Joins a 400 W servo motor to the strain wave reducer that turns a robot's forearm. 120 a year.

Datum: the rear face of the reducer's flange, on its axis.

- Reducer: rear spigot 67 mm, 4 mm long. Ten M5 x 30 screws on a 96 mm circle come from the motor's side, pass through this part and the 10 mm flange, and need 10 mm of thread in the housing behind it.
- Motor: 60 mm square, spigot 50 mm and 3 mm long, four M4 screws on a 70 mm circle. Its face must stand 26 mm from the datum, so that the wave generator sits at its right depth.
- Grease must not leak at either joint.
- The part sits in a round recess of 116 mm.
- Torque: 3.8 N m from the motor, 175 N m between reducer and housing.
- Low mass, as it rides on the arm.

Everything here is round and on one axis, so it is turned from 6061-T6: a disc 112 mm across and 26 mm thick, with 2 mm of clearance in the recess.

One side has a 67 mm seat, 5 mm deep, for the reducer. The other has a 50 mm bore for the motor's spigot, running down to meet it. Each mouth has a 1.4 mm chamfer that holds a 1 mm O-ring, so no separate groove is needed.

The ten reducer screws sit in 10 mm counterbores, 16 mm deep, with 10 mm of metal under their heads. An M5 x 30 screw then reaches 10 mm into the housing. Each screw's share of the 175 N m is 175 / (10 × 0.048) = 365 N, held by friction. Four M4 threads, 11 mm deep, take the motor.

CAD program (CadQuery, mm):

```python
"""Motor adapter."""

import cadquery as cq

PITCH = {3: 0.5, 4: 0.7, 5: 0.8, 6: 1, 8: 1.25, 10: 1.5, 12: 1.75, 16: 2}
TAP_DRILL = {3: 2.5, 4: 3.3, 5: 4.2, 6: 5, 8: 6.8, 10: 8.5, 12: 10.2, 16: 14}
CLEAR = {3: 3.4, 4: 4.5, 5: 5.5, 6: 6.6, 8: 9, 10: 11, 12: 13.5, 16: 18}


def cord(bore):
    """The thickness of a gland's O-ring."""
    return 1.5 if bore >= 100 else 1


def bevel(bore):
    """The chamfer at a gland's mouth. It squeezes its O-ring by 18% and is filled to 80%."""
    return 1.4 * cord(bore)


SERVO_60 = {"pilot": 50, "circle": 70, "screw": 4}
WAVE_25 = {"back": 67, "circle": 96, "count": 10, "screw": 5}
ADAPTER_D = 112
ADAPTER_T = 26

back, pilot = WAVE_25["back"], SERVO_60["pilot"]
profile = [
    (back / 2 + bevel(back), 0),
    (ADAPTER_D / 2, 0),
    (ADAPTER_D / 2, ADAPTER_T),
    (pilot / 2 + bevel(pilot), ADAPTER_T),
    (pilot / 2, ADAPTER_T - bevel(pilot)),
    (pilot / 2, 5),
    (back / 2, 5),
    (back / 2, bevel(back)),
]
top = cq.Workplane("XY", origin=(0, 0, ADAPTER_T))

result = (
    cq.Workplane("XZ")
    .polyline(profile)
    .close()
    .revolve(360, (0, 0), (0, 1))
    # the reducer's case screws, with sunk heads
    .copyWorkplane(top)
    .polarArray(WAVE_25["circle"] / 2, 180 / WAVE_25["count"], 360, WAVE_25["count"])
    .cboreHole(CLEAR[WAVE_25["screw"]], 10, ADAPTER_T - 10)
    # the motor's tapped holes
    .copyWorkplane(top)
    .polarArray(SERVO_60["circle"] / 2, 45, 360, 4)
    .cboreHole(TAP_DRILL[SERVO_60["screw"]], SERVO_60["screw"], 11, 11 + 2 * PITCH[SERVO_60["screw"]])
)
```
